Third wheel in the gear train of a steering servo for large RC cars. Kerb knocks travel back through it. Heights are from its lower face.
- Driven by a pinion of 10 teeth, module 0.6, 20°, shift +0.4, at 14.4 mm, teeth from -0.5 to 3.5 mm. Ratio 3.8.
- On its own axis it must turn a hardened steel pinion of 13 teeth, module 0.7, shift +0.3. From 0 to 3.5 mm the tips of those teeth are ground to 9.04 mm across.
- The output shaft, 8.8 mm across, stands 16.45 mm from the axis.
- The output gear's face lies at -0.5 mm, and a fixed thrust face at 3.75 mm.
- Torque 1.43 N m in a knock, either way; about 160 rpm.
- Greased and enclosed.
- 20,000 needed each year.

At 1.43 N m the joint with the pinion carries 1.43 / 0.0045 = 318 N at the tooth tips. Teeth biting into a round hole could creep under repeated knocks, so the hole is a star cut to the pinion's own teeth, which drive on their flanks.

The star is 9.0 mm over the tips, a 0.04 mm press on the ground ends, which centres the wheel. The flanks have at least 0.02 mm of play so that they do not fight that fit. A 120° countersink on each face guides the pinion until its teeth drop in.

Both fits hang on the star's outline. Its flanks are straight and the pinion's are curved, so a STAR_PLAY of only 0.02 mm would turn into an overlap of 0.008 mm on each flank, about 4.3 mm from the axis. STAR_PLAY is therefore 0.05 mm, which leaves at least 0.02 mm all along. Each tip is round, to 9.0 mm, and the broach is ground to match. Two flats there would lie up to 0.012 mm inside the circle and raise the press to 0.065 mm.

The wheel's own 38 teeth see 125 N, or 125 / (3.5 × 0.6 × 0.3) = 198 MPa. That is too much for brass under reversing knocks, so the wheel is 42CrMo4, bought tempered. It can still be broached and hobbed, and needs no hardening that would distort the star.

Its tips clear the output shaft by 0.29 mm.

CAD program (CadQuery, mm):

```python
"""Third wheel. Left unhardened, to take its pinion in a star hole; a countersink on each face centres the pinion until its teeth drop in."""

import math
import cadquery as cq

LEAD_IN = 0.3


class Teeth:
    def __init__(self, module, count, shift, backlash):
        self.module = module
        self.count = count
        self.shift = shift
        self.backlash = backlash

    @property
    def pitch_d(self):
        return self.module * self.count

    @property
    def tip_d(self):
        return self.module * (self.count + 2 + 2 * self.shift)

    @property
    def root_d(self):
        return self.module * (self.count - 2.5 + 2 * self.shift)


PRESSURE_ANGLE = 20
WHEEL_3 = Teeth(0.6, 38, -0.4, 0.05)
PINION_3 = Teeth(0.7, 13, 0.3, 0.02)
WHEEL_3_W = 3.5
HUB_3_D = 9
STAR_PLAY, STAR_SINK = 0.05, 120  # the third wheel's star hole: play at both ends of each flank, angle of its countersinks


def polar(r, angle):
    return r * math.cos(angle), r * math.sin(angle)


def half_tooth(teeth, r):
    """Half the angle that an involute tooth covers at radius r."""
    alpha = math.radians(PRESSURE_ANGLE)
    thickness = teeth.module * (math.pi / 2 + 2 * teeth.shift * math.tan(alpha)) - teeth.backlash
    beta = math.acos(min(1, teeth.pitch_d / 2 * math.cos(alpha) / r))
    return thickness / teeth.pitch_d + (math.tan(alpha) - alpha) - (math.tan(beta) - beta)


def tooth_gaps(teeth, width):
    """The gaps that the hob cuts; a tooth stands on +X."""
    root, tip, half_pitch = teeth.root_d / 2, teeth.tip_d / 2, math.pi / teeth.count
    start = max(root, teeth.pitch_d / 2 * math.cos(math.radians(PRESSURE_ANGLE)))
    flank = [polar(r, half_tooth(teeth, r) - half_pitch) for r in (start, (start + tip) / 2, tip + teeth.module / 20)]
    foot = polar(root, half_tooth(teeth, start) - half_pitch)
    far_flank = [(x, -y) for x, y in flank]
    outline = cq.Workplane("XY").moveTo(*foot)
    if start > root:
        outline = outline.lineTo(*flank[0])
    outline = (
        outline.threePointArc(flank[1], flank[2])
        .lineTo(tip + teeth.module, 0)
        .lineTo(*far_flank[2])
        .threePointArc(far_flank[1], far_flank[0])
    )
    if start > root:
        outline = outline.lineTo(foot[0], -foot[1])
    gap = outline.close().extrude(width).val()
    return (
        cq.Workplane("XY")
        .polarArray(0, math.degrees(half_pitch), 360, teeth.count)
        .eachpoint(lambda loc: gap.moved(loc))
    )


def star_outline(teeth, hub_d):
    """The broach for a wheel: the pinion's shortened teeth, tight on their tips, with straight flanks set back by STAR_PLAY at both ends, and bevelled for the hob's root fillet.
    The outline runs a little past hub_d, where a circle is to cut the tips round."""
    root, tip, bevel = teeth.root_d / 2 + STAR_PLAY, hub_d / 2 + teeth.module / 20, teeth.module / 4
    low, high = (half_tooth(teeth, r) + STAR_PLAY / r for r in (root, tip))
    flank = [(tip, high), (root + bevel, low), (root, low + bevel / root)]
    tooth = [*[(r, -a) for r, a in reversed(flank)], (tip, 0), *flank]
    return [polar(r, 2 * math.pi * k / teeth.count + a) for k in range(teeth.count) for r, a in tooth]


def pilot_d(teeth):
    """The drill that opens a wheel for the broach: the next tenth under the pinion's root."""
    return math.floor(teeth.root_d * 10) / 10


def toothed_disc(teeth, width):
    return cq.Workplane("XY").circle(teeth.tip_d / 2).extrude(width).cut(tooth_gaps(teeth, width))


broach = (
    cq.Workplane("XY")
    .polyline(star_outline(PINION_3, HUB_3_D))
    .close()
    .extrude(WHEEL_3_W)
    .intersect(cq.Workplane("XY").circle(HUB_3_D / 2).extrude(WHEEL_3_W))  # rounds the tips, which centre the wheel
)

gear = (
    toothed_disc(WHEEL_3, WHEEL_3_W)
    .faces(">Z")
    .workplane()
    .cskHole(pilot_d(PINION_3), HUB_3_D + 2 * LEAD_IN, STAR_SINK)
    .faces("<Z")
    .workplane()
    .cskHole(pilot_d(PINION_3), HUB_3_D + 2 * LEAD_IN, STAR_SINK)
    .cut(broach)
)

result = gear
```
